- Innermost shaft of a robot's wrist: takes the tool's rotation from a long drive shaft to a mitre gear.
- Datum: the point where the mitre gears' axes cross.
- Mitre gear: bore Ø15, key 5 x 5 x 18, from 18.5 to 39.5 mm, with a 0.5 mm shim pack behind it.
- Bearings: 15 x 28 x 18 from 40 to 58 mm, 17 x 30 x 7 from 212 to 219 mm. Between them the surrounding tube has a Ø24 bore.
- Drive shaft: splined socket, module 0.8, 19 teeth, 20°, open at 229 mm and 21 mm deep. It must slide in at assembly.
- Torque 40 N m at peak, both ways; about 2,200 rpm; grease.
- 400 a year.

Everything has to thread through a narrow tube, so the spindle is slim and stepped: Ø15 for gear and front bearing, Ø20 between the bearings, Ø17 for the rear one. The Ø20 length is bright bar left as it comes, 2 mm clear of the tube. The two seats are ground in one holding.

The rear end is an 18 mm spline, which leaves 3 mm of float in the socket. A Ø13 neck in front of it lets the hob run out and is the weakest section: 16 x 40,000 / (π x 13³) = 93 MPa in shear. At the key, 40 / 0.0075 = 5.3 kN presses on 13 x 2.6 mm, or about 160 MPa. Both call for 42CrMo4 rather than plain steel.

An M5 thread in the front end takes the screw that clamps the gear.

The part in build123d (millimetres):

```python
"""J6 spindle."""

import math
from collections import namedtuple
from build123d import *

FOREARM_LENGTH = 1282
X = Vector(1, 0, 0)
Z = Vector(0, 0, 1)
STOCK = 3
EDGE = 0.5
SNUG = 0.01
PITCH = {3: 0.5, 4: 0.7, 5: 0.8, 6: 1, 8: 1.25, 10: 1.5, 12: 1.75, 16: 2, 20: 2.5, 24: 3}
POINT = 0.3  # height of a 118 degree drill point, in diameters
BACKLASH = 0.05
ROOT_BLEND = 0.4
SPLINE_PLAY = 0.04
Drilling = namedtuple("Drilling", "name points way d depth thread length head sunk cone ream pitch", defaults=(0, 0, 0, 0, 0, False, 0))
Turned = namedtuple("Turned", "start outside inside lead", defaults=((), ()))  # steps along Z as (diameter, end); lead: a cone on the far end
Gear = namedtuple("Gear", "module teeth start end backlash", defaults=(BACKLASH,))
Key = namedtuple("Key", "width height length sunk")  # DIN 6885 A; sunk: depth in the shaft
Bearing = namedtuple("Bearing", "code bore outer width grams kind cage", defaults=("deep groove ball bearing {}", 0))  # cage: how far it lies behind the rings' faces


def tapped(name, points, way, m, length, through=False):
    length += 2 * PITCH[m] * through
    return Drilling(name, [Vector(p) for p in points], way, round(m - PITCH[m], 1), length + 2.5 * PITCH[m], m, length)


def spline(module, teeth, end, length):
    return Gear(module, teeth, end - length, end, SPLINE_PLAY)


def tip_of(gear):
    return gear.module * (gear.teeth + 2)


def neck_of(gear, length):
    """Run-out for the hob behind a spline: diameter, from, to."""
    return math.floor(gear.module * (gear.teeth - 2.6)), gear.start - length, gear.start


B6903 = Bearing(6903, 17, 30, 7, 18, None)
B5902 = Bearing(5902, 15, 28, 18, 50, "combined needle roller and angular contact bearing NKIA {}", 0.5)
KEY_5 = Key(5, 5, 18, 3)
SHAFT_TO = {6: 1053, 5: 1010, 4: 935}
Mitre = namedtuple("Mitre", "module teeth face hub back")  # apex at the origin; back: the shoulder behind its shim pack
SMALL_MITRE = Mitre(2, 24, 10, 26, 40)
INNER_BEARING_X = (SMALL_MITRE.back, 212)
SPINDLE_ENTRY = 18
SPINDLE_SPLINE = spline(0.8, 19, FOREARM_LENGTH - SHAFT_TO[6] + SPINDLE_ENTRY, SPINDLE_ENTRY)
SPINDLE_NECK = neck_of(SPINDLE_SPLINE, 10)
SPINDLE = Turned(19, [(B5902.bore + SNUG, INNER_BEARING_X[0] + B5902.width), (20, INNER_BEARING_X[1]), (B6903.bore + SNUG, SPINDLE_NECK[1]), (tip_of(SPINDLE_SPLINE), SPINDLE_SPLINE.end)])
SMALL_KEY_AT = 30
CUT = Mode.SUBTRACT


def outline(corners):
    """A polygon through (u, v) or (u, v, corner radius)."""
    clockwise = sum(a[0] * b[1] - a[1] * b[0] for a, b in zip(corners, [*corners[1:], corners[0]])) < 0
    with BuildSketch() as sketch:
        with BuildLine():
            Polyline([c[:2] for c in corners][::-1 if clockwise else 1], close=True)
        make_face()
        for u, v, r in (c for c in corners if len(c) == 3):
            fillet(sketch.vertices().sort_by_distance((u, v, 0))[0], r)
    return sketch.sketch


def belt(circles):
    """The outline drawn taut round circles (u, v, radius), given anticlockwise."""
    spans = []
    for (u0, v0, r0), (u1, v1, r1) in zip(circles, circles[1:] + circles[:1]):
        spans.append(math.atan2(v1 - v0, u1 - u0) - math.acos((r0 - r1) / math.hypot(u1 - u0, v1 - v0)))
    rim = lambda c, a: (c[0] + c[2] * math.cos(a), c[1] + c[2] * math.sin(a))
    with BuildSketch() as sketch:
        with BuildLine():
            for k, circle in enumerate(circles):
                came, leaves = spans[k - 1], spans[k]
                ThreePointArc(rim(circle, came), rim(circle, came + (leaves - came) % math.tau / 2), rim(circle, leaves))
                Line(rim(circle, leaves), rim(circles[(k + 1) % len(circles)], leaves))
        make_face()
    return sketch.sketch


def rectangle(u0, u1, v0, v1, r=0):
    return outline([(u, v, r) if r else (u, v) for u, v in ((u0, v0), (u1, v0), (u1, v1), (u0, v1))])


def stadium(u, v, length, width):
    return belt([(u - (length - width) / 2, v, width / 2), (u + (length - width) / 2, v, width / 2)])


def prism(sketch, axis, start, end, edge=0, taper=0):
    """A sketch drawn out along an axis, its rims rounded by edge. Across Y it is read as (x, z), across X as (y, z)."""
    plane = Plane.XY.offset(start) if axis.Z else Plane.XZ.offset(-start) if axis.Y else Plane.YZ.offset(start)
    with BuildPart() as part:
        extrude(sketch, abs(end - start), dir=Z, taper=taper)
        if edge:
            ends = part.faces().sort_by(Axis.Z)
            fillet(ends[0].edges() + ends[-1].edges(), edge)
    solid = part.part.solid()
    return (solid if plane.z_dir.dot(axis) * (end - start) > 0 else solid.mirror(Plane.XY)).moved(plane.location)


def spun(section, axis=Z):
    """A section of (radius, station) revolved about an axis through the origin."""
    with BuildPart() as part:
        revolve(Plane.XZ * section, Axis.Z)
    return part.part.moved(Location(Plane((0, 0, 0), z_dir=axis))) if axis != Z else part.part


def contour(start, steps, bore=False):
    """(radius, z) along one side of a turned piece, with a chamfer on each edge that stands out."""
    sign, points = -1 if bore else 1, []
    for k, (d, end) in enumerate(steps):
        r, begin = d / 2, steps[k - 1][1] if k else start
        before, after = (sign * (d - steps[n][0]) / 2 if 0 <= n < len(steps) else 9 for n in (k - 1, k + 1))
        if bore and d < 15:  # a screw's hole in a web keeps its edges
            before = after = 0
        points += [(r - sign * EDGE, begin), (r, begin + EDGE)] if before > 2 * EDGE - 0.1 else [(r, begin)]
        points += [(r, end - EDGE), (r - sign * EDGE, end)] if after > 2 * EDGE - 0.1 else [(r, end)]
    return points


def outer_contour(turned):
    points = contour(turned.start, turned.outside)
    if turned.lead:
        (d, end), (depth, length) = turned.outside[-1], turned.lead
        points[-2:] = [(d / 2, end - length), (d / 2 - depth, end)]
    return points


def section(turned):
    inside = contour(turned.start, turned.inside, bore=True) if turned.inside else [(0, turned.start), (0, turned.outside[-1][1])]
    return outline(outer_contour(turned) + inside[::-1])


def drill(*groups):
    """Sinks holes into the part that is being built; each starts over the stock of its face."""
    for h in groups:
        top, r = -(h.sunk or 0) - STOCK * (not h.cone), h.d / 2
        mouth = [(h.head / 2, top), (h.head / 2, 0), (r, 0)] if h.head else [(h.cone / 2, 0), (r, h.cone / 2 - r)] if h.cone else [(r, top)]
        if h.thread:
            mouth = [(h.thread / 2, top), (h.thread / 2, h.length), (r, h.length)]
        tool = spun(outline([(0, top), *mouth, (r, h.depth), (0, h.depth + POINT * h.d)]))
        add([tool.moved(Location(Plane(p, z_dir=h.way))) for p in h.points], mode=CUT)


def involute(gear, addendum=1.05):
    """Outline of a 20 degree spur gear or spline with a tooth on +X."""
    m, z, alpha = gear.module, gear.teeth, math.radians(20)
    pitch, inv = m * z / 2, lambda a: math.tan(a) - a
    base, tip, root = pitch * math.cos(alpha), pitch + addendum * m, pitch - 1.25 * m
    half = lambda r: (math.pi * m / 2 - gear.backlash) / (2 * pitch) + inv(alpha) - inv(math.acos(min(1, base / r)))
    blend = min(ROOT_BLEND, 0.3 * m)
    low = max(base, root + blend)
    flank = [(root, half(low) + min(blend, 0.2 * m) / root), *((r, half(r)) for r in (low, (low + tip) / 2, tip))]
    edges = []
    for k in range(z):
        at = lambda r, a: (r * math.cos(a + math.tau * k / z), r * math.sin(a + math.tau * k / z), 0)
        for side in (-1, 1):
            edges += [Edge.make_line(*(at(r, side * a) for r, a in flank[:2])), Edge.make_three_point_arc(*(at(r, side * a) for r, a in flank[1:]))]
        edges += [Edge.make_three_point_arc(at(tip, -half(tip)), at(tip, 0), at(tip, half(tip))),
                  Edge.make_three_point_arc(at(*flank[0]), at(root, math.pi / z), at(root, math.tau / z - flank[0][1]))]
    return Wire(edges)


def hob(gear):
    """Cuts the tooth gaps into the part that is being built."""
    gaps = Face(Wire.make_circle(gear.module * (gear.teeth + 4) / 2), [involute(gear)])
    extrude(Pos(0, 0, gear.start - 0.1) * gaps, gear.end - gear.start + 0.2, dir=Z, mode=CUT, clean=False)


def groove(root, start, end):
    """Turns a groove, down to that diameter, in the part that is being built."""
    add(spun(rectangle(root / 2, root / 2 + 5, start, end)), mode=CUT)


def key_place(key, d, at):
    """Where a key lies on a shaft along Z: on its +X side, its length along the shaft."""
    return Location(Plane((d / 2 - key.sunk, 0, at), x_dir=Z, z_dir=X))


def key_seat(key, d, at):
    add(prism(stadium(0, 0, key.length, key.width), Z, 0, 2 * key.height).moved(key_place(key, d, at)), mode=CUT)


SPINDLE_KEYS = [(KEY_5, B5902.bore, SMALL_KEY_AT)]


def end_thread(at, way, m=5):
    """For the screw and washer that hold a gear on the end of its shaft."""
    return tapped("end screw", [(0, 0, at)], way, m, 1.8 * m)


SPINDLE_HOLES = [end_thread(SPINDLE.start, Z)]


def keyed_shaft(turned, keys, holes=()):
    with BuildPart() as shaft:
        revolve(Plane.XZ * section(turned), Axis.Z)
        drill(*holes)
        for key, d, at in keys:
            key_seat(key, d, at)
    return shaft.part


turned = SPINDLE
keys = SPINDLE_KEYS
teeth = SPINDLE_SPLINE
neck = SPINDLE_NECK
holes = SPINDLE_HOLES

with BuildPart() as shaft:
    add(keyed_shaft(turned, keys, holes))
    groove(*neck)
    hob(teeth)

result = shaft.part
```
